A sheet-steel box of 1.4 kg covers a motor on the side of a screwdriving robot. Its back is already screwed to a bracket; this small part secures one of the two horizontal edges of its open side to the flat column cover behind. The box wall is 1.5 mm thick and its edge stands 1.5 mm off the cover. An M4 nut sits in the cover 7 mm outside the wall's outer face. The same part serves the upper and the lower edge, 120 a year. At worst the pair holds the box's whole weight, 14 N, and hands may touch it.

With 7 N each to hold, any sheet is strong enough, so the gap decides the thickness: 1.5 mm steel fills it and lets the box edge rest on the tab. DC01, the usual sheet for such a box, welds to it readily and takes the same paint.

The tab is a flat blank, 20 mm wide and 14.5 mm long. The first 1.5 mm lies under the wall's edge, where it is welded. The other 13 mm stands out over the cover, with a 4.5 mm hole 7 mm from the wall. An M4 button head is 7.6 mm across, so it clears the wall by 3.2 mm and stays 2.2 mm inside the outer end.

The two free corners are rounded to 4 mm, because they stand proud of the box. The blank is laser-cut with no bends, tumbled to take off the sharp edges, then welded and painted with the box.

The part in OpenSCAD (millimetres):

```openscad
// Box tab. Welded to the motor box's upper and lower edge, and screwed to the column's jacket.

$fn = 96;

SHEET = 1.5;
BOX_TAB = [20, 13];
BOX_TAB_HOLE = 7;
CORNER = 4;
CLEARANCE_M4 = 4.5;
eps = 0.01;

module outline() {
    hull() {
        translate([-BOX_TAB[0] / 2, -SHEET])
            square([BOX_TAB[0], SHEET]);
        for (side = [-1, 1])
            translate([side * (BOX_TAB[0] / 2 - CORNER), BOX_TAB[1] - CORNER])
                circle(CORNER);
    }
}

difference() {
    linear_extrude(SHEET)
        outline();
    translate([0, BOX_TAB_HOLE, -eps])
        cylinder(d = CLEARANCE_M4, h = SHEET + 2 * eps);
}
```
